One chain drives all 32 rollers of a glass loading table by running over the tops of their sprockets. Design the cover that keeps it on the teeth and hands away from it.

Datum: top and glass-side face of the roller rail, which is 3,400 long and 36 wide.

- Roller axes: 35 below the top, centred on the rail; from the left, seen from the glass, 25 gaps of 98, then six of 147.
- Chain 08B, 14 wide: mid-plane 13 in front of the face, upper edge 0.6 below the top. Sprocket tips: 62 diameter.
- Roller necks: 34 diameter. The thicker bodies end 58 in front.
- Tapped holes M8 in the rail: 22 behind the face, at the middle and 1,450 either side.
- The skin's lip hangs 30 in front, down to 11 above the top.
- A photocell post, 60 x 40, stands on the cover.

It goes on from above, over finished rollers and chain. We need 20 a year.

Between the two end rollers the chain only touches the top of each sprocket, so nothing but a cover stops it from lifting off. The cover's top lies flat on the rail and reaches 33 in front of it. Its underside is 0.6 above the chain, much less than a tooth's height.

A skirt hangs down in front, 10 clear of the chain, to 85 below the rail's top. That is 19 below the sprockets' tips. Slots 44 wide, open at the bottom, let it drop over the 34 necks with 5 to spare on each side. The price is an opening under each neck. It is 44 wide and 33 high, so a finger reaches the turning sprocket and, at the two end rollers, the place where the chain runs onto it. So a strip of 3 sheet has to close the slots from below: 3,400 long and 50 high, with half-round notches of 44 that leave 5 round the necks, too little for a finger. With its slots shut the cover couldn't drop over the necks, so the strip is a piece of its own and needs its own drawing. The cover has the seven threads M4 that hold it. Once the cover is on, and before the skin is, the strip slides in under the necks from the table's end, rises into place and is screwed to the skirt's front with their lower edges flush. Its seven screws M4x8 stand 25 above that edge and midway between rollers, in the first gap and every fifth one after it, where a key reaches them. They end 8 short of the chain. There are 25 free between skirt and roller bodies, of which strip and screw heads take 7.

The underside is open too: skirt and rail stand 30 apart, and a finger hooked round the skirt's edge finds the sprockets 19 further up. What closes it has to sit on the rail, so the rail's designer is asked for an angle 30 x 30 x 3, as long as the rail and screwed to its face before the chain goes on, with one leg level, 1 below the skirt's edge, and the other pointing down. It is cut out only where the chain runs down to its drive. Without both strip and angle the cover doesn't keep hands away, and the table mustn't run.

Cover and strip are S235 sheet of 3, laser-cut, and only the cover is folded, once. Twenty a year would never repay a press tool, and the laser cuts all 32 slots at their two pitches in one go. The post can be welded straight to the top.

The outer screws stand 2,900 apart, so all three holes are slots, 13 x 9, which take up errors in length. The strip has slots too, 8.5 x 4.5, and is set with the necks in the middle of its notches.

The part in CadQuery (millimetres):

```python
"""Chain cover. Holds the chain down on the sprockets; its comb keeps fingers from them, together with two other pieces: a strip that closes the slots below the necks, and an angle on the rail that closes the gap behind the skirt."""

import cadquery as cq

PASS_LINE = 1010  # top of all rollers
CLEAR = {4: 4.5, 6: 6.6, 8: 9, 10: 11, 12: 13}  # clearance holes by thread
SLOT_PLAY = 4  # screws that stand far apart go through slots
SHEET = 2
TABLE_TOP = 1020
END_SEAMS_Y = (-822, 848)
TABLE_ROLLER_D = 54
TABLE_PITCH = 98
FIRST_ROLLER_X = 110
OPEN_ROLLERS = 26
RAIL_HOLES_X = [FIRST_ROLLER_X + k * TABLE_PITCH / 2 for k in range(69)]
TABLE_ROLLERS_X = RAIL_HOLES_X[:2 * OPEN_ROLLERS:2] + RAIL_HOLES_X[2 * OPEN_ROLLERS + 1::3]  # the last six stand 147 apart
TABLE_MIDDLE = (TABLE_ROLLERS_X[0] + TABLE_ROLLERS_X[-1]) / 2
TABLE_AXIS = PASS_LINE - TABLE_ROLLER_D / 2
TABLE_RAILS_Y = (-835, 878)  # inner faces
TABLE_RAIL, TABLE_RAIL_HALF, RAIL_BOLT_OUT = (36, 120, 4), 1700, 22
TABLE_BED = TABLE_TOP - SHEET - TABLE_RAIL[1]  # the rails stand here
COVER_T, COVER_SCREWS_X = 3, (-1450, 0, 1450)
STRIP_SCREW_Z = -60
STRIP_SCREWS_X = [(a + b) / 2 - TABLE_MIDDLE for a, b in zip(TABLE_ROLLERS_X, TABLE_ROLLERS_X[1:])][::5]  # midway between rollers

comb, axis = END_SEAMS_Y[1] - COVER_T - TABLE_RAILS_Y[1], TABLE_AXIS - TABLE_BED - TABLE_RAIL[1]
bend = comb + 2 * COVER_T  # the fold ends here; its inside radius is the sheet's thickness

piece = (
    cq.Workplane("YZ")
    .moveTo(comb, -85)
    .lineTo(comb, -COVER_T)
    .tangentArcPoint((bend, COVER_T), relative=False)
    .lineTo(TABLE_RAIL[0], COVER_T)
    .lineTo(TABLE_RAIL[0], 0)
    .lineTo(bend, 0)
    .tangentArcPoint((comb + COVER_T, -COVER_T), relative=False)
    .lineTo(comb + COVER_T, -85)
    .close()
    .extrude(TABLE_RAIL_HALF, both=True)
)

gaps = (
    cq.Workplane("XZ", origin=(0, comb, 0))
    .pushPoints([(x - TABLE_MIDDLE, axis - 50) for x in TABLE_ROLLERS_X])
    .rect(44, 144)
    .extrude(-COVER_T)
    .edges("|Y")
    .fillet(21)
)

screw_slots = (
    cq.Workplane("XY")
    .pushPoints([(x, RAIL_BOLT_OUT) for x in COVER_SCREWS_X])
    .slot2D(SLOT_PLAY + CLEAR[8], CLEAR[8])
    .extrude(COVER_T)
)

strip_threads = (  # M4 in the skirt, for the strip that closes the slots
    cq.Workplane("XZ", origin=(0, comb, 0))
    .pushPoints([(x, STRIP_SCREW_Z) for x in STRIP_SCREWS_X])
    .circle(2)
    .extrude(-COVER_T)
)

result = piece.cut(gaps).cut(screw_slots).cut(strip_threads)
```
